A hand switch on a toy wagon has a lever that wipes over two screw heads. At each screw something must stop the lever. Datum: the screw's axis, on top of the insulating flange it stands on, 6 mm across.
- The M2.5 contact screw clamps the part. Its 4.7 mm head must seat 0.8 above datum.
- The lever pivots 26 mm along the deck and 5.5 inward. It is 4.4 wide, lies 2.7 to 3.5 above datum, and must stop 7.7 degrees from its middle position.
- A 5 N shove on its knob, 36 mm from the pivot, must not turn the part.
- An insulating plate lies 1.0 to 2.0 below datum, with a 2.0 hole 4.6 from the axis, toward the pivot and 28 degrees inward. The deck between has a 3.0 hole there and must not be touched.
- 20,000 a year, the same part at both screws.

The seat height fixes the sheet at 0.8 mm. In brass, nickel-plated, it can sit in the circuit, and one pressing does everything: a washer 6.6 mm across, a tab turned up on one side and a tongue turned down on the other.

The tab is 2.8 wide, rises to about 5.3 above datum, well past the lever's top, and leans out by 15 degrees. Its edge meets the lever about 31 mm from the pivot, at 7.7 degrees.

There a 5 N shove becomes 5 x 36 / 31, about 6 N, acting 4.8 mm off the screw's axis. Clamping alone might let the lug creep round, so the tongue keys it. The tongue is 1.6 wide, passes through the deck with 0.6 to spare at its corners, and ends 0.1 short of the plate's underside. The load on it is again about 6 N.

The model, in FreeCAD:

```python
"""Stop lug. A washer whose upturned tab stops the lever."""

from math import cos, radians, sin, tan
import FreeCAD as App
import Part
from FreeCAD import Vector

TIN = 0.5
M25_HOLE = 2.7
LUG_T = 0.8
LUG_W = 2.8
LUG_ROOT = 4.4
LUG_L = 5
LUG_LEAN = 15
KEY_X = 4.6
KEY_W = 1.6
BUSH_T = 0.5
PLATE_T = 1

t, lean = LUG_T, radians(LUG_LEAN)
foot = 0.1 - BUSH_T - TIN - PLATE_T
tip_x, tip_z = LUG_ROOT + LUG_L * sin(lean), t / 2 + LUG_L * cos(lean)
dx, dz = t / 2 * cos(lean), t / 2 * sin(lean)
miter = t / 2 * tan(radians(90 - LUG_LEAN) / 2)


def corner(shape, x, z):
    """The edge across the strip at x, z."""
    point = Vector(x, 0, z)
    return min(shape.Edges, key=lambda e: e.CenterOfMass.distanceToPoint(point))


# Sheet of thickness t, bent to the inside radius t
profile = [
    (-KEY_X - t / 2, foot),
    (-KEY_X - t / 2, t),
    (LUG_ROOT - miter, t),
    (tip_x - dx, tip_z + dz),
    (tip_x + dx, tip_z - dz),
    (LUG_ROOT + miter, 0),
    (-KEY_X + t / 2, 0),
    (-KEY_X + t / 2, foot),
]
wire = Part.makePolygon([Vector(x, -5, z) for x, z in profile + profile[:1]])
strip = Part.Face(wire).extrude(Vector(0, 10, 0))
strip = strip.makeFillet(
    t, [corner(strip, -KEY_X + t / 2, 0), corner(strip, LUG_ROOT - miter, t)]
)
strip = strip.makeFillet(
    2 * t, [corner(strip, -KEY_X - t / 2, t), corner(strip, LUG_ROOT + miter, 0)]
)

# Washer, lug and key seen from above
outline = Part.makeCylinder(3.3, 20, Vector(0, 0, -10)).multiFuse([
    Part.makeBox(10, LUG_W, 20, Vector(0, -LUG_W / 2, -10)),
    Part.makeBox(10, KEY_W, 20, Vector(-10, -KEY_W / 2, -10)),
])
outline = outline.cut(Part.makeCylinder(M25_HOLE / 2, 20, Vector(0, 0, -10)))

lug = strip.common(outline).removeSplitter()
tip = max(lug.Faces, key=lambda f: f.CenterOfMass.z)
lug = lug.makeFillet(
    0.8, [e for e in tip.Edges if abs(e.tangentAt(e.FirstParameter).y) < 0.5]
)

result = lug
Part.show(result)
```
